- Drives two bronze wheels in opposite directions: 124 N m at 1,150 rpm, reversible, ratio 15.5. 25 a year.
- Datum: midway between the wheels, plus toward the motor.
- Wheels: 31 teeth, normal module 8, 25° pressure angle, 14.5° lead angle; axes at ±152.4 mm, 152.4 mm above. The right-hand wheel is on the plus side, the left-hand one on the minus side.
- Each mesh gives 7.2 kN along the shaft, 2.0 kN across and 3.5 kN apart. Either may idle.
- Bearings:
  - tapered pair, 40 mm bore, cones from +265.7 to +311.7 mm, under an M40 × 1.5 lock nut
  - one-piece needle ring at 0, 80 mm bore, 30 mm wide
  - ball bearing, 45 mm bore, −290 to −315 mm, sliding in the housing, held on the shaft by a DIN 471 circlip, 45 × 1.75, on its outer side.
- The set slides in through 100 mm bores.
- 38 mm lip seals run at +342 to +351 and −326 to −335 mm.
- Both ends: 1 3/8 in diameter, 5/16 in square key, 55 mm hubs beyond ±351 mm. A guard closes at −425 mm.

A ratio of 15.5 on 31 teeth needs two starts. One thread is right-handed and the other left-handed, so the wheels turn against each other and equal thrusts cancel.

The flanks slide on bronze at about π × 0.0639 × 19.2 / cos 14.5° = 4.0 m/s, so they must be hard and smooth. 31CrMoV9 is turned, rough-threaded and stress-relieved, and the flanks are shaved. It is then nitrided, which distorts a long shaft little, ground on its journals and polished.

The threads are 79 mm across, so the needle ring passes over them to its 80 mm race. That race is 40 mm wide and leaves 5 mm each side of the ring as the shaft grows. Necks of 43 mm, just under the 44 mm thread root, let the tool run out.

The shaft is 840 mm long. Torsional stress is highest at the input keyseat, where a 30.5 mm circle remains: 16 × 124 / (π × 0.0305³) = 22 MPa.

CAD program (CadQuery, mm):

```python
"""Worm shaft. A right-hand and a left-hand thread: the outputs turn against each other and the thrusts cancel."""

from math import atan, cos, pi, radians, sin, sqrt, tan
import cadquery as cq

INCH = 25.4
OUTPUT_Y = 6 * INCH
END_Y = 325
STARTS = 2
MODULE = 8
LEAD_ANGLE = 14.5
PRESSURE_ANGLE = 25
AXIAL_MODULE = MODULE / cos(radians(LEAD_ANGLE))
LEAD = STARTS * pi * AXIAL_MODULE
WORM_PD = STARTS * MODULE / sin(radians(LEAD_ANGLE))
FLANK = atan(tan(radians(PRESSURE_ANGLE)) / cos(radians(LEAD_ANGLE)))  # in the worm's axial section
WORM_OD, WORM_ROOT, WORM_L = 79, 44, 120
WORM_FIT = 0.02
WORM_BEARING = (40, 90, 25.25, 23, 17)
WORM_SEAL = (38, 55, 8)
WORM_END_PLAY = 0.05
FLOAT_BORE = 45
FLOAT_W = 25
FLOAT_ROOM = 3
CLIP_GROOVE_D = 42.5
CLIP_GROOVE_W = 1.85
CARTRIDGE_T = 10
NUT_M, NUT_W, NUT_RELIEF_D, NUT_RELIEF_W = 40, 13, 37.7, 3
STEADY_BORE = 80
STEADY_PLAY = 0.04
SHIM_T = 1
WORM_SPIGOT = 8
INPUT_SPIGOT = 22
IN_D, IN_END, IN_L, IN_KEY, IN_KEY_L = 1.375 * INCH, 420, 65, 5 / 16 * INCH, 60
PAIR_Y = END_Y + CARTRIDGE_T + SHIM_T - INPUT_SPIGOT - WORM_BEARING[2] - WORM_END_PLAY / 2  # where the two cones meet
PAIR_SHOULDER, NUT_Y = PAIR_Y - WORM_BEARING[3], PAIR_Y + WORM_BEARING[3]
NUT_THREAD_END = NUT_Y + NUT_W + 2
NUT_RELIEF = (NUT_Y - NUT_RELIEF_W + 0.5, NUT_Y + 0.5)
FLOAT_SHOULDER = END_Y + SHIM_T - WORM_SPIGOT - FLOAT_ROOM - FLOAT_W
CLIP_Y = FLOAT_SHOULDER + FLOAT_W
FLOAT_END = CLIP_Y + 6
PAIR_BODY_D, FLOAT_BODY_D, NECK_D, NECK_L = 50, 56, 43, 34
RACE_L = 40  # of the steady bearing's needles
WORM_LEAD_IN = 3
CENTRE_D = 9  # mouth of the 60 degree centre holes


def disc(d, z0, z1):
    return cq.Workplane("XY", origin=(0, 0, z0)).circle(d / 2).extrude(z1 - z0)


def taper(d0, d1, z0, z1):
    return cq.Workplane(obj=cq.Solid.makeCone(d0 / 2, d1 / 2, z1 - z0, cq.Vector(0, 0, z0), cq.Vector(0, 0, 1)))


def half_section(*points):
    """A closed outline of (radius, z) points in a plane through the axis."""
    return cq.Workplane("XZ").polyline(points).close()


def keyseat_floor(d, key):
    return sqrt(d ** 2 - key ** 2) / 2 - key / 2  # ANSI B17.1: half the key deep at the sides


def centre_hole(z, direction):
    depth = CENTRE_D / 2 / tan(radians(30))
    return cq.Workplane(obj=cq.Solid.makeCone(CENTRE_D / 2, 0, depth, cq.Vector(0, 0, z), cq.Vector(0, 0, direction)))


def groove_width(d):
    """Axial width of the worm's groove at a diameter."""
    return LEAD / STARTS / 2 + (d - WORM_PD) * tan(FLANK)


def worm_groove(lefthand):
    """One turn of the groove."""
    root, top = WORM_ROOT, WORM_OD + 2
    helix = cq.Wire.makeHelix(LEAD, LEAD, WORM_PD / 2, lefthand=lefthand)
    section = half_section((root / 2, -groove_width(root) / 2), (top / 2, -groove_width(top) / 2),
                           (top / 2, groove_width(top) / 2), (root / 2, groove_width(root) / 2))
    return section.sweep(cq.Workplane(obj=helix), isFrenet=True)


def worm_half(body_d, shoulder):
    """From the needle race out to one end, without the bearing seat."""
    step, flank, race_d = IN_END - IN_L, (WORM_OD - NECK_D) / 2, STEADY_BORE - STEADY_PLAY
    near, far, rise = OUTPUT_Y - WORM_L / 2, OUTPUT_Y + WORM_L / 2, body_d - NECK_D
    return (
        half_section(
            (0, 0), (race_d / 2, 0), (race_d / 2, RACE_L / 2), (NECK_D / 2, near - NECK_L),
            (NECK_D / 2, near), (WORM_OD / 2, near + flank), (WORM_OD / 2, far - flank), (NECK_D / 2, far),
            (NECK_D / 2, far + NECK_L), (body_d / 2, far + NECK_L + rise), (body_d / 2, shoulder), (0, shoulder))
        .revolve(360, (0, 0, 0), (0, 1, 0))
        .union(disc(WORM_SEAL[0], shoulder, step - WORM_LEAD_IN))
        .union(taper(WORM_SEAL[0], IN_D, step - WORM_LEAD_IN, step))
        # keyed shaft 1 3/8 in, for a 5/16 in square key
        .union(disc(IN_D, step, IN_END).faces(">Z").edges().chamfer(1.5))
    )


def make_worm_blank():
    pair_d, float_d = WORM_BEARING[0] + WORM_FIT, FLOAT_BORE + WORM_FIT
    blank = (
        worm_half(PAIR_BODY_D, PAIR_SHOULDER)
        .union(worm_half(FLOAT_BODY_D, FLOAT_SHOULDER).rotate((0, 0, 0), (1, 0, 0), 180))
        .union(disc(pair_d, PAIR_SHOULDER, NUT_Y))  # m5 seat of the two 31308 cones
        .union(disc(NUT_M, NUT_Y, NUT_THREAD_END - 1))  # KM 8 thread
        .union(taper(NUT_M, WORM_SEAL[0], NUT_THREAD_END - 1, NUT_THREAD_END))
        # m5 seat of the 6309
        .union(disc(float_d, -FLOAT_END, -FLOAT_SHOULDER).faces("<Z").edges().chamfer(1))
    )
    for d, (z0, z1) in ((NUT_RELIEF_D, NUT_RELIEF), (CLIP_GROOVE_D, (-CLIP_Y - CLIP_GROOVE_W, -CLIP_Y))):
        ring = cq.Workplane("XY", origin=(0, 0, z0)).circle(WORM_OD / 2).circle(d / 2).extrude(z1 - z0)
        blank = blank.cut(ring)
    return blank.cut(centre_hole(-IN_END, 1)).cut(centre_hole(IN_END, -1))


shaft, grooves = make_worm_blank(), {OUTPUT_Y: worm_groove(False), -OUTPUT_Y: worm_groove(True)}
for middle, groove in grooves.items():
    for start in range(STARTS):
        for turn in (-1.5, -0.5, 0.5):
            shaft = shaft.cut(
                groove.rotate((0, 0, 0), (0, 0, 1), start * 360 / STARTS).translate((0, 0, middle + turn * LEAD)))

keyseats = (
    cq.Workplane("YZ", origin=(keyseat_floor(IN_D, IN_KEY), 0, 0))
    .pushPoints([(0, -IN_END), (0, IN_END)])
    .slot2D(2 * IN_KEY_L, IN_KEY, 90)
    .extrude(IN_KEY)
)

result = shaft.cut(keyseats)
```
